This upper housing closes a small servo's greased gear train and mounts it on a panel. Datum: middle of the seam face, z up, y toward the output; mm.
- Case below: outline 19.8 x 40.2; locating rim 17.6 x 38.0, 1 high, cut back 2.05 round the screws. Four 2 mm thread-forming screws at (±7.4, ±17.6) reach z 4.8.
- Mounting face z 1.1: four 4.5 holes on 10 x 49.2, open outward by 2.6.
- Bearing 10 x 2.5 at y 10.2, underside z 9.6, 280 N sideways. A 6 shaft passes through; its horn starts at z 14.5.
- Pin bushes 3.2 x 1.8 at y -1.02 and -10.34, lower faces z 9.45.
- Clear gears: 17.1 across to z 6.8 at y 10.2; 15.4 to z 9.4 at y -1.02; 15.4 to z 3 and 10.6 to z 6.4 at y -10.34.
- Stop a 2 mm pin (radius 6, top z 8.6) 95° either side of +y; 212 N.
- Label 15.4 x 10.3 at y -7.8.
- 200,000 yearly.

Bearing, pins and panel holes must keep their places to each other, so one moulding in glass-filled nylon holds them all. The mould parts at the ears' underside.

The side walls are 1.05 at the seam, which leaves 0.05 play a side on the rim. The ears are 2.6 thick, each with a gusset. A hood rises only over the gears, with a 1.2 ceiling; a bulge runs out from its straight end, and a small pip stands at the label frame.

The bearing seat is 9.95, a press of 0.05 on the outer ring. A relief 0.3 deep above it frees the inner ring. Side load is 280/(10 x 2.5) = 11 MPa. The bush bosses end 0.2 short of the bush faces, so gears rub on the bushes and not on plastic.

Two posts hang to z 7.0, just above the output gear. Their rounded seats take the pin over about 1.5 x 1.4: 212/(1.5 x 1.4) = 101 MPa, close to the 110 or so that filled nylon bears, so they are to be tested. A hole cores each post against sinking. Screw pilots are 1.7 across and 7.5 deep. The label lies in a frame 0.3 deep.

The model, in CadQuery:

```python
"""Top cover. Origin: the middle of the seam face."""

import cadquery as cq
from math import cos, radians, sin, sqrt, tan


class Teeth:
    """Involute spur teeth."""

    def __init__(self, module, count):
        self.module = module
        self.count = count

    @property
    def pitch_d(self):
        return self.module * self.count


PINION_TEETH = Teeth(0.3, 12)  # pinions 1 and 2
WHEEL_TEETH = Teeth(0.3, 50)  # wheels 2 and 3
PINION_3_TEETH = Teeth(0.4, 15)  # to suit the output gear
OUTPUT_TEETH = Teeth(0.4, 41)
OUTPUT_Y = 10.2
CENTRE_ALLOWANCE = 0.02  # each mesh stands open by this, so that it runs free between moulded seats
CENTRE_Y = OUTPUT_Y - (OUTPUT_TEETH.pitch_d + PINION_3_TEETH.pitch_d) / 2 - CENTRE_ALLOWANCE
OUTER_Y = CENTRE_Y - (WHEEL_TEETH.pitch_d + PINION_TEETH.pitch_d) / 2 - CENTRE_ALLOWANCE
TRAVEL = 180
OVERTRAVEL = 5  # to each hard stop
CASE_W, CASE_L, CASE_R = 20.2, 40.6, 1.0  # at the lower seam
DRAFT = 0.5
MIDDLE_H = 22.3
UPPER_INSET = MIDDLE_H * tan(radians(DRAFT))
WALL, RIB = 1.2, 1.0
FIT = 0.05  # play a side where the mouldings locate each other
SEAT_PRESS = 0.05  # interference of the bearings in their moulded seats
LEAD_IN = 0.3
ROOM_CORNER_R, ROOM_FLOOR_R = 0.6, 0.35
SEAM_BREAK = 0.1
SCREW_X, SCREW_Y = 7.4, 17.6
SCREW_PILOT_D = 1.7
SCREW_PILOT_DEPTH = 7.5
COLUMN_R = 2.0
SCREW_PLACES = [(sx * SCREW_X, sy * SCREW_Y) for sy in (-1, 1) for sx in (-1, 1)]
TOP_WALL = 1.05
EAR_H, EAR_T, EAR_W, EAR_SPAN, EAR_R = 1.1, 2.6, 18.8, 54.8, 1.5
MOUNT_D, MOUNT_PITCH_X, MOUNT_PITCH_Y, MOUNT_SLOT_W = 4.5, 10, 49.2, 2.6  # standard servo mount
GUSSET_W, GUSSET_RISE, GUSSET_L, GUSSET_R = 1.0, 1.1, 6.4, 0.4
LEDGE_H, LEDGE_W, LEDGE_END_W, SHOULDER_H = 9.3, 0.6, 0.3, 9.7
HOOD_H, HOOD_W, HOOD_END_Y, HOOD_R, HOOD_BLEND_R, HOOD_CORNER_R = 11.8, 17.7, -14.1, 9.65, 5, 0.6
BULGE_R, BULGE_BLEND_R = 6.2, 1.0
FRAME_H, FRAME_L, FRAME_W, PIP_R = 12.2, 12.6, 1.05, 2
LABEL_H = 11.9
LABEL_R = 0.3
LABEL_Y = HOOD_END_Y + FRAME_L / 2
BOSS_D, BOSS_H, CROWN_D, CROWN_H, SHAFT_HOLE_D = 13.2, 13.1, 10.8, 13.8, 6.3
EDGE_R = 0.25
HOOD_WALL = 0.95
CEILING_H = HOOD_H - WALL
OUTPUT_ROOM_R = 8.8
STOP_POST_H, STOP_POST_T, STOP_POST_X, STOP_SEAT_DEPTH, STOP_CORE_D = 7.0, 3.6, 5.3, 0.4, 1.4
END_PLAY, END_FLOAT = 0.05, 0.2  # under each gear, and of a whole stack between deck and cover
BUSH_PRESS = 0.03
BREAK = 0.1  # the stop posts are drawn this far past the hood's half width, to run into the side wall
WHEEL_1_H, WHEEL_1_T, PINION_1_L = 0.4, 0.9, 1.9
PINION_3_L = 3.8
WHEEL_3_H = WHEEL_1_H + WHEEL_1_T + PINION_1_L + END_PLAY + PINION_3_L
THRUST_L = 2.3
BUSH_D, BUSH_L, BUSH_BOSS_D, BUSH_PROUD = 3.2, 1.8, 5.4, 0.2
COVER_BUSH_H = WHEEL_3_H + THRUST_L + END_FLOAT - 2 * END_PLAY
BEARING_D = 10
BEARING_W = 2.5
UPPER_BEARING_H = 9.6
RELIEF_D, RELIEF_DEPTH = 8.8, 0.3  # clears the inner ring
STOP_PIN_D = 2
STOP_PIN_R = 6
COVER_SEAT_D = BEARING_D - SEAT_PRESS


def level(z, y=0):
    return cq.Workplane("XY", origin=(0, y, z))


def polar(r, angle):
    return r * cos(angle), r * sin(angle)


def edges_at(body, z):
    return body.edges().filter(lambda e: all(abs(e.positionAt(t).z - z) < 1e-4 for t in (0, 0.4, 1)))


def rim_at(body, z, d):
    return edges_at(body, z).filter(lambda e: e.geomType() == "CIRCLE" and abs(2 * e.radius() - d) < 0.06)


def disc(z, y, d, height):
    return level(z, y).circle(d / 2).extrude(height)


def drafted_pin(x, y, z, r, height, angle=DRAFT):
    """A round pin drawn up, or down for a negative height, narrowing by the angle."""
    way = cq.Vector(0, 0, 1 if height > 0 else -1)
    return cq.Solid.makeCone(r, r - abs(height) * tan(radians(angle)), abs(height), cq.Vector(x, y, z), way)


def rounded(w, l, r):
    return cq.Sketch().rect(w, l).vertices().fillet(r)


def case_outline(inset=0.0):
    return rounded(CASE_W - 2 * inset, CASE_L - 2 * inset, max(CASE_R - inset, CASE_R / 2))


def room_outline(inset, column_r):
    """The inside of a moulding, between its corner columns."""
    column_w = CASE_W + 2 * column_r
    inner_x, inner_y = SCREW_X - column_r + FIT, SCREW_Y - column_r + FIT
    return (
        cq.Sketch()
        .rect(CASE_W - 2 * inset, CASE_L - 2 * inset)
        .rarray(2 * SCREW_X + CASE_W, 2 * SCREW_Y + CASE_W, 2, 2)
        .rect(column_w, column_w, mode="s")
        .reset()
        .vertices(">X or <X or >Y or <Y")
        .fillet(ROOM_CORNER_R)
        .reset()
        .vertices(cq.selectors.BoxSelector((-inner_x, -inner_y, -1), (inner_x, inner_y, 1)))
        .fillet(column_r)
        .reset()
    )


def hood_outline(z, inset=0.0):
    """The raised part of the top cover: straight over the gears, round at the output."""
    w, y, c = HOOD_W / 2 - inset, HOOD_END_Y + inset, HOOD_CORNER_R
    r, blend_r = HOOD_R - inset, HOOD_BLEND_R + inset
    drop = sqrt((r + blend_r) ** 2 - (w + blend_r) ** 2)
    blend_y = OUTPUT_Y - drop
    part = r / (r + blend_r)
    round_x, round_y = part * (w + blend_r), OUTPUT_Y - part * drop
    return (
        level(z)
        .moveTo(c - w, y)
        .lineTo(w - c, y)
        .tangentArcPoint((w, y + c), relative=False)
        .lineTo(w, blend_y)
        .tangentArcPoint((round_x, round_y), relative=False)
        .threePointArc((0, OUTPUT_Y + r), (-round_x, round_y))
        .tangentArcPoint((-w, blend_y), relative=False)
        .lineTo(-w, y + c)
        .tangentArcPoint((c - w, y), relative=False)
        .close()
    )


def bulge_outline(z):
    """The hood's straight end with the bulge over gear 2."""
    w, c = HOOD_W / 2, HOOD_CORNER_R
    y, far_y = HOOD_END_Y, HOOD_END_Y + FRAME_L
    drop = OUTER_Y - HOOD_END_Y + BULGE_BLEND_R
    blend_x = sqrt((BULGE_R + BULGE_BLEND_R) ** 2 - drop**2)
    part = BULGE_R / (BULGE_R + BULGE_BLEND_R)
    round_x, round_y = part * blend_x, OUTER_Y - part * drop
    return (
        level(z)
        .moveTo(blend_x, y)
        .lineTo(w - c, y)
        .tangentArcPoint((w, y + c), relative=False)
        .lineTo(w, far_y - c)
        .tangentArcPoint((w - c, far_y), relative=False)
        .lineTo(c - w, far_y)
        .tangentArcPoint((-w, far_y - c), relative=False)
        .lineTo(-w, y + c)
        .tangentArcPoint((c - w, y), relative=False)
        .lineTo(-blend_x, y)
        .tangentArcPoint((-round_x, round_y), relative=False)
        .threePointArc((0, OUTER_Y - BULGE_R), (round_x, round_y))
        .tangentArcPoint((blend_x, y), relative=False)
        .close()
    )


def frame_outline(z):
    """The label frame with the pip over the centre pin."""
    w, c = HOOD_W / 2, HOOD_CORNER_R
    y, far_y = HOOD_END_Y, HOOD_END_Y + FRAME_L
    pip_x = sqrt(PIP_R**2 - (far_y - CENTRE_Y) ** 2)
    return (
        level(z)
        .moveTo(c - w, y)
        .lineTo(w - c, y)
        .tangentArcPoint((w, y + c), relative=False)
        .lineTo(w, far_y - c)
        .tangentArcPoint((w - c, far_y), relative=False)
        .lineTo(pip_x, far_y)
        .threePointArc((0, CENTRE_Y + PIP_R), (-pip_x, far_y))
        .lineTo(c - w, far_y)
        .tangentArcPoint((-w, far_y - c), relative=False)
        .lineTo(-w, y + c)
        .tangentArcPoint((c - w, y), relative=False)
        .close()
    )


ledge_inset = UPPER_INSET + (LEDGE_H - EAR_H) * tan(radians(DRAFT))
room_h, hood_foot = SHOULDER_H - WALL, LEDGE_H - 2 * EDGE_R
ear_top, end_y = EAR_H + EAR_T, CASE_L / 2 - UPPER_INSET
stop_ahead, stop_x = polar(STOP_PIN_R, radians(TRAVEL / 2 + OVERTRAVEL))
stop_y = OUTPUT_Y + stop_ahead - STOP_PIN_D / 2

cover = level(0).placeSketch(case_outline(UPPER_INSET)).extrude(EAR_H)
cover = cover.faces("<Z").edges().chamfer(SEAM_BREAK)
cover = cover.union(level(EAR_H).placeSketch(case_outline(UPPER_INSET)).extrude(LEDGE_H - EAR_H, taper=DRAFT))
cover = cover.faces(">Z").edges().fillet(EDGE_R)
shoulder = rounded(CASE_W - 2 * (ledge_inset + LEDGE_W), CASE_L - 2 * (ledge_inset + LEDGE_END_W), CASE_R / 2)
cover = cover.union(level(LEDGE_H).placeSketch(shoulder).extrude(SHOULDER_H - LEDGE_H))
cover = cover.faces(">Z").edges().fillet(EDGE_R)

# Hood over the gears, with the bulge over gear 2
for outline in (hood_outline(hood_foot), bulge_outline(hood_foot)):
    cover = cover.union(outline.extrude(HOOD_H - hood_foot).faces(">Z").edges().fillet(EDGE_R / 2))

# Blend from the shoulder into the bulge and the hood's end
blend = level(LEDGE_H).placeSketch(case_outline()).extrude(SHOULDER_H - LEDGE_H)
blend = blend.union(bulge_outline(SHOULDER_H).extrude(2 * EDGE_R))
blend = (
    edges_at(blend, SHOULDER_H)
    .filter(lambda e: abs(e.positionAt(0.5).x) < HOOD_W / 2 + FIT and abs(e.positionAt(0.5).y) < -OUTER_Y + BULGE_R + FIT)
    .fillet(EDGE_R)
)
blend = blend.intersect(level(LEDGE_H, HOOD_END_Y).rect(HOOD_W - HOOD_CORNER_R / 2, BULGE_R).extrude(HOOD_H - LEDGE_H))
cover = cover.union(blend)

# Label frame, and the pip over the centre pin
cover = cover.union(frame_outline(hood_foot).extrude(FRAME_H - hood_foot).faces(">Z").edges().fillet(EDGE_R))
label = rounded(HOOD_W - 2 * FRAME_W, FRAME_L - 2 * FRAME_W, LABEL_R)
cover = cover.cut(level(LABEL_H, LABEL_Y).placeSketch(label).extrude(FRAME_H - LABEL_H))

# Stepped boss round the shaft
for d, top in ((BOSS_D, BOSS_H), (CROWN_D, CROWN_H)):
    cover = cover.union(disc(HOOD_H, OUTPUT_Y, d, top - HOOD_H))
    cover = rim_at(cover, top, d).fillet(EDGE_R)
cover = rim_at(cover, HOOD_H, BOSS_D).add(rim_at(cover, BOSS_H, CROWN_D)).fillet(EDGE_R)

# Slotted ears and their gussets
ears = (
    rounded(EAR_W, EAR_SPAN, EAR_R)
    .reset()
    .rarray(MOUNT_PITCH_X, MOUNT_PITCH_Y, 2, 2)
    .circle(MOUNT_D / 2, mode="s")
    .reset()
    .rarray(MOUNT_PITCH_X, EAR_SPAN, 2, 2)
    .rect(MOUNT_SLOT_W, EAR_SPAN - MOUNT_PITCH_Y, mode="s")
    .reset()
)
cover = cover.union(level(EAR_H).placeSketch(ears).extrude(EAR_T))
slope = [
    (end_y + GUSSET_L, ear_top - EAR_T / 2),
    (end_y + GUSSET_L, ear_top - FIT),
    (end_y - TOP_WALL / 2, ear_top + GUSSET_RISE),
    (end_y - TOP_WALL / 2, ear_top - EAR_T / 2),
]
gusset = (
    cq.Workplane("YZ")
    .polyline(slope)
    .close()
    .extrude(GUSSET_W / 2, both=True)
    .edges("not(|X or |Y or |Z)")
    .fillet(GUSSET_R)
)
cover = cover.union(gusset).union(gusset.mirror("XZ"))

# Gear room
room = level(0).placeSketch(room_outline(UPPER_INSET + TOP_WALL, COLUMN_R)).extrude(room_h, taper=DRAFT)
cover = cover.cut(room.faces(">Z").edges().fillet(ROOM_FLOOR_R))
cover = cover.cut(drafted_pin(0, OUTPUT_Y, 0, OUTPUT_ROOM_R, room_h))
cover = cover.cut(hood_outline(room_h, HOOD_WALL).extrude(CEILING_H - room_h))
cover = cover.cut(disc(room_h, OUTER_Y, 2 * (BULGE_R - RIB), CEILING_H - room_h))

# Cored posts, with a seat where the stop pin meets them
post_w, post_l = HOOD_W / 2 + BREAK - STOP_POST_X, STOP_POST_T + STOP_SEAT_DEPTH
post_drop = CEILING_H - STOP_POST_H
post_limit = level(0).placeSketch(case_outline(LEDGE_W)).extrude(hood_foot)
post_limit = post_limit.union(hood_outline(0, HOOD_WALL / 2).extrude(HOOD_H))
for side in (-1, 1):
    post_x = side * (STOP_POST_X + post_w / 2)
    post = (
        level(CEILING_H)
        .center(post_x, stop_y - STOP_POST_T + post_l / 2)
        .rect(post_w, post_l)
        .extrude(-post_drop, taper=DRAFT)
        .cut(drafted_pin(side * stop_x, stop_y + STOP_PIN_D / 2 + FIT, CEILING_H, STOP_PIN_D / 2 + FIT, -post_drop, -DRAFT))
        .cut(drafted_pin(post_x, stop_y - STOP_POST_T / 2, CEILING_H, STOP_CORE_D / 2, -post_drop, -DRAFT))
    )
    cover = cover.union(post.intersect(post_limit))

# Seats of the pin bushes
for y in (CENTRE_Y, OUTER_Y):
    cover = cover.union(disc(COVER_BUSH_H + BUSH_PROUD, y, BUSH_BOSS_D, CEILING_H - COVER_BUSH_H))
    cover = cover.cut(disc(COVER_BUSH_H, y, BUSH_D - BUSH_PRESS, BUSH_L))

# Seat of the upper bearing MR106
cover = cover.union(disc(UPPER_BEARING_H, OUTPUT_Y, BEARING_D + 2 * WALL, CEILING_H - UPPER_BEARING_H))
for d, depth in ((COVER_SEAT_D, BEARING_W), (RELIEF_D, BEARING_W + RELIEF_DEPTH), (SHAFT_HOLE_D, CROWN_H)):
    cover = cover.cut(disc(UPPER_BEARING_H, OUTPUT_Y, d, depth))
cover = rim_at(cover, UPPER_BEARING_H, COVER_SEAT_D).chamfer(LEAD_IN)

# Pilot holes of the case screws
for x, y in SCREW_PLACES:
    cover = cover.cut(drafted_pin(x, y, 0, SCREW_PILOT_D / 2, SCREW_PILOT_DEPTH))
cover = rim_at(cover, 0, SCREW_PILOT_D).chamfer(LEAD_IN)

result = cover
```
